Between a fast pinion and the slow output gear of a blind drive sits a double gear, which turns at 87 rpm on two bronze bushes (3 x 5 x 3 mm) over a fixed pin and carries 0.22 N m, or 0.54 N m when the chain is tugged. Heights count from its lower face, and fixed bosses face it at -0.1 and 11.4 mm. The driving pinion has 14 teeth of module 0.5, shifted by +0.3, on an axis 13.0 mm away, from -0.1 to 5.5 mm, with a wheel of 6.75 mm tip radius above it; the driven gear has 26 teeth of module 0.8, shifted by -0.3, 15.2 mm away, from 4.6 to 9.6 mm. Pressure angle is 20°, the box is greased, and 100,000 are needed a year.

The centre distances fix the teeth: 2 × 13.0 / 0.5 - 14 = 38 below, and 2 × 15.2 / 0.8 - 26 = 12 above. Their shifts mirror those of the mates.

Both gears are one piece, so no joint has to carry the torque. Hobbing the small gear close to the larger one would need a run-out groove. Metal injection moulding forms both at once, in 42CrMo4 that is then hardened. In a tug the small teeth carry 0.54 N m / 4.8 mm, about 112 N.

The wheel is 4.1 mm thick, which leaves 0.5 mm to the output gear, or 0.2 mm when the double gear floats up to its boss. A ring 2 mm deep is cored from its underside to even out the section for sintering. The small gear's tip radius of 5.84 mm passes the neighbouring wheel with 0.4 mm. A 5 mm bore takes both bushes and leaves 1.5 mm under the tooth roots. It is moulded small and ground last, since hardening distorts it. A plain hub brings the height to 11.1 mm, with 0.4 mm of float.

CAD program (FreeCAD, mm):

```python
"""Compound gear."""

import math
import FreeCAD as App
import Part
from FreeCAD import Vector

DRAFT = 1  # degrees; only the walls of the cored ring lean here, by twice this
PLAY = 0.2  # how far the small teeth run past the top of the output gear
LEAD_IN = 0.3
PRESSURE = math.radians(20)
COMPOUND_WHEEL, FINAL_PINION = (38, 0.5, -0.3, 0.08), (12, 0.8, 0.3, 0.06)
IDLER_Z = 10.1
IDLER_H = 11.1
COMPOUND_FACE = 4.1
COMPOUND_HUB = 7.4
COMPOUND_CORE = (3.9, 7, 2)
IDLER_BUSH = (3, 5, 3)
GEAR_SEAT = 19.7


def lean(height, draft=DRAFT):
    """How far a drafted face moves over that height."""
    return abs(height) * math.tan(math.radians(draft))


def lead_in(d, mouth, way):
    """The cone that opens the mouth of a hole."""
    height = LEAD_IN + 0.1
    tip = d / 2 - 0.1
    return Part.makeCone(tip + lean(height, 45), tip, height, Vector(0, 0, mouth), Vector(0, 0, way))


def tip_radius(gear):
    teeth, module, shift, _ = gear
    return module * (teeth / 2 + 1 + shift)


def gear_plan(z, gear):
    """Involute teeth with round roots; one tooth points along x."""
    teeth, module, shift, thinning = gear
    base, tip = module * teeth / 2 * math.cos(PRESSURE), tip_radius(gear)
    root = tip - 2.25 * module
    start = max(base, root + 0.25 * module)

    def point(radius, angle):
        return Vector(radius * math.cos(angle), radius * math.sin(angle), z)

    def flank(radius, middle, side):
        roll = math.acos(min(base / radius, 1))
        half = (math.pi / 2 + 2 * shift * math.tan(PRESSURE) - thinning / module) / teeth + math.tan(PRESSURE) - PRESSURE - math.tan(roll) + roll
        return point(radius, middle + side * half)

    radii, pitch, curves = (start, (start + tip) / 2, tip), 2 * math.pi / teeth, []
    for middle in (k * pitch for k in range(teeth)):
        rise, fall = [flank(r, middle, -1) for r in radii], [flank(r, middle, 1) for r in radii[::-1]]
        arcs = rise, (rise[-1], point(tip, middle), fall[0]), fall, (fall[-1], point(root, middle + pitch / 2), flank(start, middle + pitch, -1))
        curves += [Part.Arc(*arc).toShape() for arc in arcs]
    return Part.Face(Part.Wire(curves))


def cored(ring):
    inner, outer, deep = ring
    slope = lean(deep, 2 * DRAFT)
    return Part.makeCone(outer, outer - slope, deep).cut(Part.makeCone(inner, inner + slope, deep))


pinion_top = GEAR_SEAT + PLAY - IDLER_Z
wheel = gear_plan(0, COMPOUND_WHEEL).extrude(Vector(0, 0, COMPOUND_FACE))
pinion = gear_plan(COMPOUND_FACE, FINAL_PINION).extrude(Vector(0, 0, pinion_top - COMPOUND_FACE))
hub = Part.makeCylinder(COMPOUND_HUB / 2, IDLER_H - pinion_top, Vector(0, 0, pinion_top))

gear = wheel.fuse(pinion).fuse(hub).removeSplitter()
gear = gear.cut(cored(COMPOUND_CORE))
gear = gear.cut(Part.makeCylinder(IDLER_BUSH[1] / 2, IDLER_H))
gear = gear.cut(lead_in(IDLER_BUSH[1], 0, 1))
gear = gear.cut(lead_in(IDLER_BUSH[1], IDLER_H, -1))

result = gear.removeSplitter()
Part.show(result)
```
